Two 6001 ball bearings (12 x 28 x 8 mm) carry a robot's wheel axle, and their inner rings have to be held 18 mm apart. An end screw clamps hub, rings and this part against a shoulder on the 12 mm axle with up to 4 kN, and all of them turn together at 37 rpm. The inner rings' faces are 17.1 mm across; the outer rings and seals beyond that stand still and must not be touched. Grease and a shaft seal keep the space dry. There are four wheels a robot, so 80 are needed a year.

What matters is that the two ends are parallel and 18 mm apart; if they aren't, the clamp bends the axle or loads the balls. A plain sleeve, turned and bored from bar and then faced to length, gives that.

The bore is 12.1 mm, so it slips over the axle. The outside is 15 mm, which keeps a millimetre inside the rim of the inner rings and so clear of everything that stands still.

Chamfers of 0.3 mm on all four edges leave a bearing face from 12.7 to 14.4 mm, or 36 mm². At 4 kN that is 110 MPa, less than half of what 6061-T6 stands before it yields. Steel would be three times as heavy for no gain, as nothing rubs here.

CAD program (CadQuery, mm):

```python
"""Bearing spacer."""

import cadquery as cq

AXLE_D = 12
SLEEVE_BORE = AXLE_D + 0.1
AXLE_BEARINGS = (21, 47)

result = (
    cq.Workplane("XY")
    .circle(15 / 2)
    .circle(SLEEVE_BORE / 2)
    .extrude(AXLE_BEARINGS[1] - AXLE_BEARINGS[0] - 8)
    .edges("%CIRCLE")
    .chamfer(0.3)
)
```
